A spinning disc under each rotor of a crop drone breaks the liquid into droplets. This tube brings the liquid from a hose to the disc.

Datum: the disc's axis, with z = 0 on its upper face.
- The liquid must land near the middle, outside a hub of 7 mm radius and well inside the vanes, which start at 26.5 mm.
- A ring on the disc stands 9 mm high, with an opening of 25.2 mm radius. It spins at up to 12,000 rpm, and the tube must not touch it.
- The fixed head above has an upright hole at 31 mm radius, from z = 25.8 to 37.8. It is 6.08 mm wide at its lower end and 6.33 mm at its upper end. Its skirt, 16 mm in radius, hangs down to z = 13.8.
- A hose of 5 mm bore is pushed on from above.
- Flow is up to 5 litres a minute of any crop chemical.
- 12,000 a year.

The hole in the head lies outside the disc's opening, so the tube has to come down at 31 mm radius and then turn inward. One 45 degree bend of 12 mm radius does it.

The tip ends at 20 mm radius, about 10 mm above the disc. The tube clears the spinning ring's upper edge by about 1.3 mm, so its place must be checked when it is glued, and it passes clear of the head's skirt. Continued at 45 degrees, the jet lands at about 10 mm radius, just outside the hub.

A 6 mm tube fits the head's hole, where it is glued. It stands 12 mm above the head, and the 5 mm hose stretches over it and grips. With a 0.5 mm wall the bore is 5 mm, and 5 litres a minute runs at 4.2 m/s.

Stainless 316 stands the chemicals and keeps its shape at this thin wall. Cutting and bending plain tube needs no mould, and there is nothing else to form.

CAD program (FreeCAD, mm):

```python
"""Feed tube. The disc's axis is x = y = 0, and the disc's upper face lies at z = -283.8."""

import FreeCAD as App
import Part
from FreeCAD import Vector

FEED_X, FEED_TOP, FEED_D, FEED_BEND, FEED_RUN, FEED_TIP = 31, -234, 6, 12, 24, 10

FEED_WALL = 0.5


def feed_rod(radius):
    circle = Part.makeCircle(radius, Vector(FEED_X, 0, FEED_TOP), Vector(0, 0, -1))
    top = Part.Face(Part.Wire(circle))
    run = top.extrude(Vector(0, 0, -FEED_RUN))

    centre = Vector(FEED_X - FEED_BEND, 0, FEED_TOP - FEED_RUN)
    bend_start = top.translated(Vector(0, 0, -FEED_RUN))
    bend = bend_start.revolve(centre, Vector(0, 1, 0), 45)

    bend_end = bend_start.rotated(centre, Vector(0, 1, 0), 45)
    tip = bend_end.extrude(Vector(-1, 0, -1).normalize() * FEED_TIP)
    return run.multiFuse([bend, tip]).removeSplitter()


result = feed_rod(FEED_D / 2).cut(feed_rod(FEED_D / 2 - FEED_WALL)).removeSplitter()
Part.show(result)
```
